Design the anchor for the power lead on the back of a hanging sign. It must take a 100 N pull along the lead, stop the lead twisting, and hide two wire splices.

Datum: the panel's back surface, below the outer end of the grommet's neck, with x pointing inwards along the lead. The grommet is soft PVC, its axis 5.5 mm above the panel. Its hexagonal neck, 7.5 mm across flats, runs from x = 0 to 2.4 between two 11 mm flanges; the inner flange ends at x = 4.5. The splices lie on the panel from x = 18 to 42, each 4.2 mm in diameter, 5 mm between centres. From their far ends eight 1.1 mm wires leave along the panel, in a row 8.8 mm wide.

The panel is acrylic, only 3.8 mm thick in places, and must not be drilled here. The wall is 15 mm behind it. We need 5,000 a year, for dry rooms.

Since the panel can't be drilled, the part is a hood cemented to it, injection-moulded in ABS, with 2 mm walls and 1° of draft.

It measures 60 x 18 mm and stands 13.5 mm high: 11 for the flange, 0.5 clear and 2 for the roof. That leaves 1.5 mm to the wall.

One end wall sits between the grommet's flanges, so a pull lands on the inner flange. The opening there is a half hexagon on top, which stops twist, and runs on down to the rim, widening by 0.2 mm a side. The hood can therefore be lowered over a lead that is already wired, and the mould needs no side core. At the other end, a notch 11 mm wide and 1.5 mm high lets out the row of wires.

Wings 7 mm wide on both long sides bring the cemented area to about 970 mm², so 100 N gives 0.1 MPa in shear.

The model, in OpenSCAD:

```openscad
/*
Cord clip. A hood over the splices: one end wall takes the hexagon neck of the lead's grommet, the jumpers leave under the other.

The origin is the middle of the rim, on the panel; the brief's datum lies at x = -30.
*/

$fn = 96;

CLIP_PLAN = [60, 18, 3];
CLIP_H = 13.5;
CLIP_WING = 7;
CLIP_NOTCH = [11, 1.5];
SHELL_R = 3;
WALL = 2;
DRAFT = 1;
PLAY = 0.2;
RELIEF_D = 11;
NECK_AF = 7.5;
eps = 0.01;

// Hull of a round child set on the four corner axes of a rounded rectangle.
module rounded(length, width, radius) {
    hull()
        for (x = [-1, 1], y = [-1, 1])
            translate([x * (length / 2 - radius), y * (width / 2 - radius), 0])
                children();
}

// A drafted body from its rim to its closed end; with an inset, the room inside.
// below carries the drafted walls on past the rim.
module cup(plan, height, inset = 0, below = 0) {
    radius = plan[2] - inset;
    top = height - inset;
    fillet_r = min(SHELL_R, plan[2] - 0.4) - inset;
    fillet_z = top - fillet_r;
    fillet_x = radius - fillet_r / cos(DRAFT) - fillet_z * tan(DRAFT);
    steps = $fn / 4;

    rounded(plan[0] - 2 * inset, plan[1] - 2 * inset, radius)
        rotate_extrude()
            polygon(concat(
                [[0, -below], [radius + below * tan(DRAFT), -below]],
                [for (i = [0:steps])
                    let (a = DRAFT + (90 - DRAFT) * i / steps)
                    [fillet_x + fillet_r * cos(a), fillet_z + fillet_r * sin(a)]],
                [[0, top]]
            ));
}

module clip_outside() {
    cup(CLIP_PLAN, CLIP_H);

    // wings, cemented to the board
    rounded(CLIP_PLAN[0] - 2 * CLIP_PLAN[2] - 2, CLIP_PLAN[1] + 2 * CLIP_WING, WALL)
        cylinder(h = WALL, r1 = WALL, r2 = WALL - WALL * tan(DRAFT));
}

// the upper half of the neck's hexagon, open down to the rim
neck_r = NECK_AF / 2 / cos(30);

module neck() {
    rotate([90, 0, -90])
        linear_extrude(height = CLIP_PLAN[0])
            polygon([
                [-neck_r - PLAY, -eps],
                [neck_r + PLAY, -eps],
                [neck_r + PLAY, 0],
                [neck_r, RELIEF_D / 2],
                [neck_r / 2, RELIEF_D / 2 + NECK_AF / 2],
                [-neck_r / 2, RELIEF_D / 2 + NECK_AF / 2],
                [-neck_r, RELIEF_D / 2],
                [-neck_r - PLAY, 0]
            ]);
}

module notch() {
    translate([0, -CLIP_NOTCH[0] / 2, -eps])
        cube([CLIP_PLAN[0], CLIP_NOTCH[0], CLIP_NOTCH[1] + eps]);
}

difference() {
    clip_outside();
    cup(CLIP_PLAN, CLIP_H, WALL, eps);
    neck();
    notch();
}
```
